A fibre plug's front body enters a port, catches against a 55.5 N pull, dry or humid, and frees itself when its lever is pressed; the catch must then drop 1.1 mm, and plastics must be V-0. From nose face and axis, the port fixes a 4.47 mm square frame, a 3.1 mm bore 3.4 deep, catch faces at 8.6, 4.3 wide and topped at 5.05, and a 3.3 mm wide latch root from 1.2, topped at 3.45, with a 2.3 mm lever rising at 14° to a trigger at 13.4, 7.15 up. Behind the bore slides a ferrule unit (cone at 30° to the axis, 1.9 across at 3.15, 2.8 mm hexagon ending at 4.6, 1.25 travel, no turning), then a 2.8 mm spring and a rear body: spigot 3.31 to 3.40 across from 9.4 to 14.0, tongue below -1.3 from 12.2, a 1.3 mm wide key in the roof from 12.2 and an equally wide shield in the floor from 4.9, side barbs 0.45 high, 2.2 tall, rear faces at 10.3; 600,000 a year.

The latch has to bend for the thumb yet stand as a strut under 55.5 N. I mould the piece in PA6 V0 and taper the leaf from 1.05 mm at its root to 0.8 mm, in line from catch to root. The gap under it dips 0.135 mm into the roof, which keeps 0.55 mm of wall over the nose bore. The roof stops the catch after 1.3 mm.

Slits 1.4 mm wide in roof and floor leave two arms that spread for the barbs. Windows 1.2 x 2.3 mm catch them on 1.86 mm², at 30 MPa. A 2.95 mm hexagon pocket behind a 30° seat lets the ferrule unit slide but not turn. The neck is open below -1.2 mm for the tongue.

The mould parts on the middle plane, so latch and windows draw sideways. Slides from both ends form the bores, and the rear one the slits. The gate sits in a hollow 0.2 mm deep underneath.

The part in CadQuery (millimetres):

```python
"""Housing."""

from math import cos, radians, tan
import cadquery as cq

FRAME, FRAME_R, FRAME_L, NOSE_CHAMFER, NOSE_BORE, NOSE_DEPTH = 4.47, 0.4, 12.1, 0.3, 3.1, 3.4
CATCH_X, CATCH_Z, EAR_W, EAR_TOP = 8.6, 3.55, 4.3, 5.05
ROOT_X, ROOT_W, ROOT_TOP, LEVER_W, LATCH_SLOPE = 1.2, 3.3, 3.45, 2.3, 14
FERRULE_OUT = 4.95
TIP_TO_CATCH = 10.4
NOTCH_TOP, SEAM_W, SEAM_DEPTH, PLAY = -1.2, 0.3, 0.1, 0.1
KNEE_X, KNEE_R, LEAF_T, EAR_X, EAR_LAND = 4.4, 3.0, 0.8, 6.8, 0.35
GAP_X, GAP_R, LEAF_ROOT_T = 2.9, 0.15, 1.05  # the round end of the gap under the leaf
LEVER_END, LEVER_Z, LEVER_R, NUB_R, NUB_TOP, LATCH_R = 13.8, 5.9, 0.8, 0.4, 7.15, 0.3
WINDOW_X, WINDOW_L, WINDOW_H, SLIT_W = 9.1, 1.2, 2.3, 1.4
SEAT_D, SEAT_ANGLE, POCKET_AF, POCKET_END, SOCKET_D, SOCKET_MOUTH = 2.2, 30, 2.95, 6.0, 3.3, 3.45
SLIT_X, MOUTH_D = 4.9, 3.7  # the slits part roof and floor into two snap arms
GATE_X, GATE_R, GATE_DEPTH = 3.3, 2.0, 0.2  # a hollow that keeps the gate's stub out of the port's way
BARREL_NOSE_D = 1.9
SPRING_D = 2.8
BLOCK_X = 14.0
EDGE = 0.2
LEAD_IN = 0.3
HALF, TIP_X, HOUSING_L = FRAME / 2, CATCH_X - TIP_TO_CATCH, BLOCK_X - PLAY
BARREL_X = TIP_X + FERRULE_OUT


def turned(*points):
    """An outline of (x, diameter) points, revolved about the plug's axis."""
    outline = cq.Workplane("XZ").polyline([(x, d / 2) for x, d in points]).close()
    return outline.revolve(360, (0, 0, 0), (1, 0, 0))


def side_view(width):
    """The plane of the side view, at the +Y side of a feature of that width, which is extruded toward -Y."""
    return cq.Workplane("XZ", origin=(0, width / 2, 0))


def on_leaf(x, above=0):
    """A point of the latch's side view, so far above the leaf's sloping underside."""
    return x, ROOT_TOP - LEAF_T + (x - KNEE_X) * tan(radians(LATCH_SLOPE)) + above


def in_socket(x):
    """The point of the housing's tapered socket at x."""
    return x, SOCKET_D + (SOCKET_MOUTH - SOCKET_D) * (x - POCKET_END) / (HOUSING_L - POCKET_END)


def on_cone(d):
    """The point of the barrel's cone, and of its seat, that has the diameter d."""
    return BARREL_X + (d - BARREL_NOSE_D) / 2 / tan(radians(SEAT_ANGLE)), d


def nose_bore():
    return turned((0, 0), (0, NOSE_BORE), (NOSE_DEPTH, NOSE_BORE), (NOSE_DEPTH, 0))


def housing_bore():
    """Cone seat, hexagon pocket and the socket for the rear body, each with its lead-in."""
    pocket = (
        cq.Workplane("YZ", origin=(NOSE_DEPTH, 0, 0))
        .polygon(6, POCKET_AF / cos(radians(30)))
        .extrude(POCKET_END - NOSE_DEPTH + 2 * LEAD_IN)
    )
    # The lead-in's cone runs on past the socket's wall, which trims it
    start = POCKET_END - EDGE
    wall_x, wall_d = in_socket(POCKET_END + LEAD_IN)
    wide_x, wide_d = 2 * wall_x - start, 2 * wall_d - SPRING_D
    lead_in = turned((start, 0), (start, SPRING_D), (wide_x, wide_d), (HOUSING_L, wide_d), (HOUSING_L, 0))
    wall = turned(
        (NOSE_DEPTH, 0),
        (NOSE_DEPTH, SEAT_D),
        on_cone(SEAT_D),
        on_cone(SOCKET_D),
        in_socket(POCKET_END),
        in_socket(HOUSING_L - LEAD_IN),
        (HOUSING_L, MOUTH_D),
        (HOUSING_L, 0),
    )
    return pocket.union(lead_in).intersect(wall)


def slits(end):
    return (
        cq.Workplane("XY", origin=(0, 0, -HALF))
        .moveTo(SLIT_X, -SLIT_W / 2)
        .lineTo(end, -SLIT_W / 2)
        .lineTo(end, SLIT_W / 2)
        .lineTo(SLIT_X, SLIT_W / 2)
        .threePointArc((SLIT_X - SLIT_W / 2, 0), (SLIT_X, -SLIT_W / 2))
        .close()
        .extrude(FRAME)
    )


housing = (
    cq.Workplane("YZ")
    .rect(FRAME, FRAME)
    .extrude(HOUSING_L)
    .edges("|X")
    .fillet(FRAME_R)
    .faces("<X")
    .edges()
    .chamfer(NOSE_CHAMFER)
)

# A seam marks off the neck, which is open below for the rear body's tongue
core = (
    cq.Workplane("YZ", origin=(FRAME_L, 0, 0))
    .rect(FRAME - 2 * SEAM_DEPTH, FRAME - 2 * SEAM_DEPTH)
    .extrude(SEAM_W)
    .edges("|X")
    .fillet(FRAME_R)
)
seam = cq.Workplane("YZ", origin=(FRAME_L, 0, 0)).rect(FRAME, FRAME).extrude(SEAM_W).cut(core)
notch = cq.Workplane("XY", origin=(FRAME_L, 0, NOTCH_TOP - FRAME)).box(FRAME, FRAME, FRAME, centered=(False, True, False))
housing = housing.cut(seam).cut(notch)

window = cq.Workplane("XY", origin=(WINDOW_X + WINDOW_L / 2, 0, 0)).box(WINDOW_L, 2 * FRAME, WINDOW_H)
gate = side_view(2 * FRAME).moveTo(GATE_X, GATE_DEPTH - HALF - GATE_R).circle(GATE_R).extrude(2 * FRAME)
housing = housing.cut(window).cut(gate)

# Latch: a tapered leaf, which lies in the line of a pull from the catch face down to its root, so that it doesn't buckle
heel = [on_leaf(EAR_X), (CATCH_X, CATCH_Z)]
ramp = [(CATCH_X, EAR_TOP), (CATCH_X - EAR_LAND, EAR_TOP), on_leaf(EAR_X, LEAF_T)]
leaf = (
    side_view(ROOT_W)
    .polyline([(ROOT_X, HALF), (KNEE_X, HALF), on_leaf(KNEE_X), *heel, *ramp, (KNEE_X, ROOT_TOP), (ROOT_X, ROOT_TOP)])
    .close()
    .extrude(ROOT_W)
    .edges(cq.selectors.NearestToPointSelector((ROOT_X, 0, ROOT_TOP)))
    .fillet(LATCH_R)
    .edges(cq.selectors.NearestToPointSelector((KNEE_X, 0, ROOT_TOP)))
    .fillet(KNEE_R)
)

# The gap under the leaf dips into the roof
gap_top = ROOT_TOP - LEAF_ROOT_T
gap = (
    side_view(2 * FRAME)
    .moveTo(GAP_X, gap_top)
    .threePointArc((GAP_X - GAP_R, gap_top - GAP_R), (GAP_X, gap_top - 2 * GAP_R))
    .lineTo(KNEE_X, HALF)
    .lineTo(*on_leaf(KNEE_X))
    .close()
    .extrude(2 * FRAME)
)
housing = housing.union(leaf).cut(gap)

# Ears that catch in the port, and the lever with its nub
ears = side_view(EAR_W).polyline([*heel, *ramp]).close().extrude(EAR_W)
nub_x, nub_z = LEVER_END - NUB_R, NUB_TOP - NUB_R
neck_x = nub_x - NUB_R
neck_z = EAR_TOP + (neck_x - ramp[1][0]) * tan(radians(LATCH_SLOPE))
lever = (
    side_view(LEVER_W)
    .moveTo(*heel[1])
    .lineTo(LEVER_END, LEVER_Z)
    .lineTo(LEVER_END, nub_z)
    .threePointArc((nub_x, NUB_TOP), (neck_x, nub_z))
    .lineTo(neck_x, neck_z)
    .lineTo(*ramp[1])
    .close()
    .extrude(LEVER_W)
    .edges(cq.selectors.NearestToPointSelector((LEVER_END, 0, LEVER_Z)))
    .fillet(LEVER_R)
)
housing = housing.union(ears).union(lever)

result = housing.cut(slits(HOUSING_L)).cut(nose_bore()).cut(housing_bore())
```
